A weather vane has four compass arms round a fixed vertical post, inside a closed globe. The hub holds arms and globe on the post. Heights are from the globe's centre.

- The post is 48 mm in diameter up to -23 mm, narrows on a 45 degree cone to 42 mm at -20 mm, and goes on at 42 mm. The hub is lowered over it from above.
- Four 14 mm arms lie at height 0, 90 degrees apart, with their inner ends 24 mm from the axis. Each has a flat underneath, 42 mm from the axis, for an M6 set screw. The key comes from below through the globe.
- The globe's flat floor has its inner face at -112 mm and a 64.4 mm hole. It is soldered to the hub, and the globe hangs from that joint.
- The compass must turn to true north and then be locked from outside, below the globe.

Globe, arms and letters weigh about 6 kg, and a storm twists them with about 5 Nm. It is outdoor work, 20 a year.

Weight and grip are kept apart. A cone in the bore rests on the post's cone, which carries and centres the compass, so two M6 screws in the collar only have to hold north. They sit at -129 mm, below the globe, in a wall 7.8 mm thick.

The head is 100 mm across and 32 mm high, and gives each arm a socket 26 mm deep in use. Its lower half has about 9 mm of thread for each arm's screw; a clearance hole above lets the tap in. The neck is only 70 mm across, so a key passes beside it. It ends in a 3 mm shoulder on the globe's floor, and the 64 mm collar goes through.

Phosphor bronze slides on a stainless post without seizing. The hub is turned from hollow bar, then drilled and tapped in a jig. A 3 mm chamfer at the foot leads it onto the post.

The model, in FreeCAD:

```python
"""Hub. Its weight rests on the post's cone; the collar's two screws only keep north."""

from math import sqrt
import FreeCAD as App
import Part
from FreeCAD import Vector

FIT = 0.1
PLAY = 0.4
COPPER = 1
GLOBE_Z = 520
POST_D = 48
STEP_D, SEAT_Z, SEAT_H = 42, GLOBE_Z - 23, 3  # the hub rests on a 45 degree cone
LEAD_IN = 3
GLOBE_R, GLOBE_FLAT = 120, 38
COLLAR_D, COLLAR_END, COLLAR_SCREW = 64, -140, -129
HUB_D, HUB_H, HUB_NECK = 100, 32, 70
HUB_SEAT = -round(sqrt((GLOBE_R - 2 * COPPER) ** 2 - GLOBE_FLAT ** 2))
ARM_D = 14
ARM_SCREW = 42

post_r = (POST_D + PLAY) / 2
step_r = (STEP_D + PLAY) / 2
seat = SEAT_Z - GLOBE_Z - PLAY / 2

profile = Part.makePolygon([
    Vector(0, 0, COLLAR_END),
    Vector(post_r + LEAD_IN, 0, COLLAR_END),
    Vector(post_r, 0, COLLAR_END + LEAD_IN),
    Vector(post_r, 0, seat),
    Vector(step_r, 0, seat + SEAT_H),
    Vector(step_r, 0, HUB_H / 2),
    Vector(0, 0, HUB_H / 2),
    Vector(0, 0, COLLAR_END),
])
bore = Part.Face(profile).revolve(Vector(0, 0, 0), Vector(0, 0, 1), 360)

hub = (
    Part.makeCylinder(HUB_D / 2, HUB_H, Vector(0, 0, -HUB_H / 2))
    .fuse(Part.makeCylinder(HUB_NECK / 2, -HUB_SEAT, Vector(0, 0, HUB_SEAT)))
    .fuse(Part.makeCylinder(COLLAR_D / 2, -COLLAR_END, Vector(0, 0, COLLAR_END)))
    .removeSplitter()
    .cut(bore)
)

for out in (Vector(1, 0, 0), Vector(0, 1, 0)):
    arm = Part.makeCylinder((ARM_D + FIT) / 2, 2 * HUB_D, out * -HUB_D, out)
    screw = Part.makeCylinder(6 / 2, COLLAR_D, Vector(0, 0, COLLAR_SCREW), out)  # M6
    hub = hub.cut(arm).cut(screw)

for x, y in ((ARM_SCREW, 0), (0, ARM_SCREW), (-ARM_SCREW, 0), (0, -ARM_SCREW)):
    hub = (
        hub
        .cut(Part.makeCylinder(6 / 2, HUB_H, Vector(x, y, -HUB_H)))  # M6
        .cut(Part.makeCylinder(6.6 / 2, HUB_H, Vector(x, y, 0)))  # the tap's way in
    )

result = hub.removeSplitter()
Part.show(result)
```
